- Pivot bearing of a bell crank that lifts a tugger's drive wheels off the floor.
- The crank is two steel plates, each 6.35 mm thick with an 18 mm hole. They must stand 15.2 mm apart, parallel, and turn as one.
- Datum: the plane midway between them.
- A fixed steel pin, 11.9 mm, passes through. It is held in two lugs whose inner faces are 14.65 mm to each side of the datum.
- Load on the pivot when lifting: about 2,100 N.
- Motion: 34° of swing, slow, a few times a day. Nobody will grease it regularly.
- 200 a year.

One piece can be bearing, spacer and hub at once. The middle is 24 mm in diameter and 15.2 mm long, and its shoulders set the plates' distance. Both ends are turned to 18.04 mm and pressed into the plates, so that the two turn together.

The ends stand 0.3 mm proud of the plates. Bronze, not steel plate, then rubs on the lugs, with 0.4 mm of play at each side.

The 12 mm bore runs the full 28.5 mm. The pressure is 2,100 / (12 × 28.5) = 6 MPa, which is light for phosphor bronze at such slow and rare movement, even when it runs nearly dry. The bush is turned from bar, bored and parted off. Chamfers on the ends start the press fit.

The part in FreeCAD (millimetres):

```python
"""Crank bush."""

from math import hypot

import FreeCAD as App
import Part
from FreeCAD import Vector

LUG = 6.35
EDGE = 0.5  # lead-in chamfer
PRESS = 0.04
CRANK_GAP = 15.2
CRANK_PIN = 12
CRANK_BUSH = 18
CRANK_OUT = CRANK_GAP / 2 + LUG


def chamfered(profile):
    """A closed outline; a third number breaks that corner by so much."""
    out = []
    for before, point, after in zip(profile[-1:] + profile, profile, profile[1:] + profile[:1]):
        if len(point) < 3:
            out.append(tuple(point))
            continue
        for other in (before, after):
            f = point[2] / hypot(other[0] - point[0], other[1] - point[1])
            out.append((point[0] + f * (other[0] - point[0]), point[1] + f * (other[1] - point[1])))
    return out


def half_section(profile):
    """The half section (radius, height) of a round piece."""
    points = [Vector(r, 0, z) for r, z in chamfered(profile)]
    return Part.Face(Part.makePolygon(points + points[:1]))


CRANK_BUSH_HALF = [(12, CRANK_GAP / 2), ((CRANK_BUSH + PRESS) / 2, CRANK_GAP / 2), ((CRANK_BUSH + PRESS) / 2, CRANK_OUT + 0.3, EDGE), (CRANK_PIN / 2, CRANK_OUT + 0.3, EDGE)]
CRANK_BUSH_SECTION = [(p[0], -p[1], *p[2:]) for p in CRANK_BUSH_HALF[::-1]] + CRANK_BUSH_HALF

result = half_section(CRANK_BUSH_SECTION).revolve(Vector(0, 0, 0), Vector(0, 0, 1), 360)
Part.show(result)
```
